To let a child pose a toy robot's arm in steps of 18°, a wheel on the shoulder axle works against an acetal spring with two opposite noses, 0.3 mm wide at their tips 6.95 mm from the axis, which press with about 3.5 N each when lifted 0.55 mm. The axle ends in a 5 mm square, 2.8 mm long, with a pilot for a 2.2 mm screw; from the square's shoulder the spring's ring, 8 to 9.6 mm in radius, reaches to 2.5 mm along it, and the wheel must keep both the spring and the axle from slipping out under a 70 N pull. It bears on the crank that carries the spring: the axle turns in the crank's 8.25 mm bore, and the crank's face lies 0.2 mm behind the square's shoulder. The arm needs 25 mN·m to stay up and must slip well below 150; 400,000 wheels a year, running dry.

Steps of 18° mean 20 teeth. They stand between radii of 7.05 and 7.5 mm, so the noses sit lightly loaded in the gaps and are lifted 0.55 mm at the tips. The flanks climb at about 26° near their tips. With friction of 0.1 to 0.3 the wheel slips at 2 × 3.5 N × 7.4 mm × tan(32° to 43°), or about 30 to 50 mN·m: above the 25 needed and far below 150. The flanks are alike, so it clicks the same both ways.

PA6 is tough and wears well against the acetal spring. The wheel is injection moulded, parted at the back of its flange.

A 5.15 mm square hole takes the torque. The toothed part is 2.8 mm wide, as long as the square. Beyond it a flange of 9.8 mm radius, 1.2 mm thick, covers the spring's ring and closes the square hole except for a 2.4 mm screw hole. The screw's head bears on this flange, which carries the pull.

The part in CadQuery (millimetres):

```python
"""Detent wheel. z runs along the axle toward the arm: the square's shoulder lies at z = -20.9, its end at -23.7, and the flange beyond that."""

import math
import cadquery as cq

SCREW_D = 2.2
KEY = 5
DETENT_U, DETENT_W = -23.7, 2.8
DETENT_TEETH, DETENT_TIP, DETENT_ROOT = 20, 7.5, 7.05  # it clicks over at about 40 mN m, well below the 150 allowed
BLADE_R = 8
BLADE_T = 1.6


def polar(radius, degrees):
    return radius * math.cos(math.radians(degrees)), radius * math.sin(math.radians(degrees))


def make_detent_wheel():
    pitch = 360 / DETENT_TEETH
    outline = [
        polar(r, k * pitch + turn)
        for k in range(DETENT_TEETH)
        for r, turn in ((DETENT_TIP, -1.2), (DETENT_TIP, 1.2), (DETENT_ROOT, pitch / 2))
    ]
    wheel = (
        cq.Workplane("XY", origin=(0, 0, DETENT_U))
        .polyline(outline)
        .close()
        .moveTo(0, 0)
        .rect(KEY + 0.15, KEY + 0.15)
        .extrude(DETENT_W)
    )
    flange = (
        cq.Workplane("XY", origin=(0, 0, DETENT_U))
        .circle(BLADE_R + BLADE_T + 0.2)
        .circle(SCREW_D / 2 + 0.1)
        .extrude(-1.2)
    )
    return wheel.union(flange)


result = make_detent_wheel()
```
